Behind the top door of a switchboard cabinet run live copper bars, 120 behind the frame's face. A shield must keep hands off them while the door is open, yet let an electrician inspect them.

Sizes run from the frame's left side and from the floor.

- It lies on the frame's face: a left upright (0 to 25), a divider (575 to 600) and, between them, a sheet-steel bracket (55 to 570) that ends 1997.5 up.
- Holes for 6.3 tapping screws: at 70, 370 and 587.5 across, all 1987.5 up, and at 587.5 across, 2112.5 up.
- Two hinge blocks on the upright reach to 40 across. They are 30 high, centred 1987.5 and 2087.5 up, and their corners have a radius of 1.5.
- The shut door's flanges leave 1942 to 2133 free in height. A fixed header begins at 2137.5.
- A neighbouring shield starts at 600.5.
- Behind the shield's lower edge, a steel floor lies 1942.5 up. The door's earth lead comes out over it, between 25 and 55 across.
- No 12 mm finger may pass over its top.
- The material must be flame-retardant.
- 800 a year.

Electricians must see the bars but not reach them, so the shield is clear flame-retardant polycarbonate. It is made of flat 3 mm sheet, since every face it lies on is in one plane, and routing gives the whole outline without a mould at 800 a year.

It spans 15 to 599.5 across and 1954 to 2130 in height. Its lower edge stays 11.5 over the steel floor, which lets the earth lead out but no finger in. The left end overlaps the upright by 10, so a push there lands on steel although no screw holds that edge. The top stays 3 inside the door's flange and leaves a slot of 7.5 under the header, too narrow for a 12 mm finger as long as nothing bends the sheet.

A push does bend it. The sheet stands free for 132.5 above the bracket, and even if it were clamped there along its whole length, 20 N on the top edge would bend the plain sheet in by 10 and open the slot to 12: the finger would pass. So a rib of the same sheet, 20 deep, is bonded square to its back along the top edge from 30 to 570 across, 5 clear of upright and divider and 100 in front of the bars. The edge then bears on upright and divider like a beam, gives by 5 under the same push, and keeps the slot to 9.

Two notches, 33 high and reaching to 41.5, clear the hinge blocks' sides by 1.5 and their rounded corners by 0.7. All outline corners have a radius of 5: a round cutter can follow the notches, and they have no sharp root where a crack could start.

Four 7 mm holes clear the 6.3 screws.

The part in CadQuery (millimetres):

```python
"""Busbar shield. Keeps hands off the main bars while the busbar door is open. It lies on the left upright, round the hinges, and on a divider.
x runs from the frame's left side, y up from the floor (heights are named Z), and z outward from the frame's face."""

import cadquery as cq

BAY = 600  # width of the drawer bay
FLANGE = 25
HOLE_LINE = FLANGE / 2
WEB_HOLE = 7
STACK_TOP = 1937.5
SHIELD_SPAN, SHIELD_Z, SHIELD_THICK, SHIELD_CORNER = (15, BAY - 0.5), (1954, 2130), 3, 5
SHIELD_PLAY = 1.5
SHIELD_RIB_SPAN, SHIELD_RIB_DEEP = (30, 570), 20  # bonded behind the top edge, between upright and divider
SHIELD_SCREW_X = (70, 370)
SHIELD_SCREW_Z = (1987.5, 2112.5)
HEADER_Z = 2137.5
HINGE_INSET = 50
HINGE_TAIL = (10, 30)
BUSBAR_HINGES = (HINGE_INSET, HEADER_Z - STACK_TOP - HINGE_INSET)
TRAY_LEFT = 40


def shield_screws():
    return [(x, SHIELD_SCREW_Z[0]) for x in SHIELD_SCREW_X] + [(BAY - HOLE_LINE, z) for z in SHIELD_SCREW_Z]


(left, right), (low, high), reach, half = SHIELD_SPAN, SHIELD_Z, TRAY_LEFT + SHIELD_PLAY, HINGE_TAIL[1] / 2 + SHIELD_PLAY
corners = [(left, high), (right, high), (right, low), (left, low)]
for z in (STACK_TOP + rise for rise in BUSBAR_HINGES):
    corners += [(left, z - half), (reach, z - half), (reach, z + half), (left, z + half)]

screw_holes = cq.Workplane("XY").pushPoints(shield_screws()).circle(WEB_HOLE / 2).extrude(SHIELD_THICK)
start, end = SHIELD_RIB_SPAN
rib = cq.Workplane("XY").box(end - start, SHIELD_THICK, SHIELD_RIB_DEEP, centered=False).translate((start, high - SHIELD_THICK, -SHIELD_RIB_DEEP))
shield = (
    cq.Workplane("XY")
    .polyline(corners)
    .close()
    .extrude(SHIELD_THICK)
    .edges("|Z")
    .fillet(SHIELD_CORNER)
    .cut(screw_holes)
    .union(rib)
)

result = shield
```
